Design the blade that pushes paste through a screen printer's mesh onto parts 457 mm wide. It stands at 60° to the mesh, presses with up to 400 N and moves at up to 300 mm/s in solvent-based paste. Its holder has jaws 500 long that close to a gap of 8, grip 14 deep from their lower edge, and have a shoulder at the top of the gap for the blade to butt against. Worn edges are ground off, 4 mm in all. One comes with each of 30 machines a year, and customers buy more.

The edge has to yield to the part and stand paste and abrasion, so it is polyurethane (TPU), cut from strip.

The strip is 9 mm thick, so the jaws squeeze it by 1 and it can't creep out. It is 30 high: 14 in the jaws and 16 free, of which 12 remain after all regrinding.

At 500 long it overlaps the part by 21.5 mm at each end, so the ends, which wear unevenly, stay off the pattern. The load is 400 / 500 = 0.8 N/mm, of which 0.4 acts across the blade. At the jaws that gives 0.4 × 16 / 13.5 = 0.5 MPa, without drag. With a modulus of 30 MPa the edge bends about 0.3 mm.

The section is a plain rectangle, so the blade can be turned round and over and has four working edges.

The model, in CadQuery:

```python
"""Squeegee."""

import cadquery as cq

BLADE_L = 500
SQUEEGEE = (9, 30)
SQUEEGEE_REACH = 72
SQUEEGEE_SEAT = 1


def make_squeegee():
    return (
        cq.Workplane("XY", origin=(0, SQUEEGEE_SEAT, -SQUEEGEE_REACH))
        .box(BLADE_L, *SQUEEGEE, centered=(True, False, False))
    )


result = make_squeegee()
```
